- Pulls a sliding carriage down when a hand lever is pressed. Two in each tool, 200,000 a year.
- Datum: the carriage pin's axis, 6 mm steel.
- The lever's pin is parallel to it, 20.6 mm away, 7 mm steel.
- At each pin the link works between faces 23.8 mm apart and must turn freely.
- Tension: 1.37 kN at each cap, 2.7 kN at overload. The lever's pin bends slightly, so the load may crowd toward the ends of its hole.
- The carriage's body stands 9.5 mm from the carriage pin, on the side away from the lever.
- Wet, with no lubrication.

A single broad moulding replaces a pair of straps and keeps both pins parallel. It is PA6-GF30, 23.4 mm wide, which leaves 0.2 mm on each side.

Two barrels surround the pins, with holes of 6.2 and 7.2 mm. A 3 mm web joins them, and three 3 mm leaves run along the pull, one in the middle and one at each end. The outer leaves stiffen the ends of the holes, where a bent pin presses hardest.

Between the barrels the section is about 150 mm², so the working tension is 1370 / 150 = 9 MPa. The edges of the lever's hole, not this section, will govern at overload, and they need a test.

Leaves and web draw cleanly from a mould parted through both holes, which side cores form. The eye at the carriage pin has a radius of 8.8 mm and clears the carriage's body. The leaves also carry a small horn on one edge.

The part in CadQuery (millimetres):

```python
"""Link."""

import cadquery as cq

DRAFT = 0.6
LINK = 20.6
HOLE_D = 6.2
HANDLE_HOLE_D = 7.2
LINK_Y, LEAF_T, LINK_WEB = 11.7, 3, 3
EYE_R, BARREL_R = (8.8, 7.3), (7, 6.5)       # at the carriage pin, at the lever's pin
LEAF_Z, HORN = 6.3, [(10.5, 6.8), (13.6, 9.8), (15.8, 6.3)]


def cylinders(radii, amount):
    """Cylinders along Y about the two eyes, to both sides of the XZ plane."""
    return (
        cq.Workplane("XZ")
        .circle(radii[0])
        .moveTo(LINK, 0)
        .circle(radii[1])
        .extrude(amount, both=True)
    )


leaves = (
    cq.Workplane("XY")
    .rarray(1, LINK_Y - LEAF_T / 2, 1, 3)
    .rect(4 * LINK, LEAF_T)
    .extrude(LINK, both=True, taper=DRAFT)
)
web = (
    cq.Workplane("XZ")
    .moveTo(LINK / 2, 0)
    .rect(LINK, LINK_WEB)
    .extrude(LINK_Y - 1, both=True)
)
link = (
    cq.Workplane("XZ")
    .polyline([(0, -LEAF_Z), (LINK, -LEAF_Z), (LINK, 0), *HORN[::-1], (0, LEAF_Z)])
    .close()
    .extrude(LINK_Y + 1, both=True)
    .union(cylinders(EYE_R, LINK_Y + 1))
    .intersect(leaves)
    .union(web.union(cylinders(BARREL_R, LINK_Y - 1)))
    .cut(cylinders((HOLE_D / 2, HANDLE_HOLE_D / 2), LINK_Y + 1))
)

result = link
```
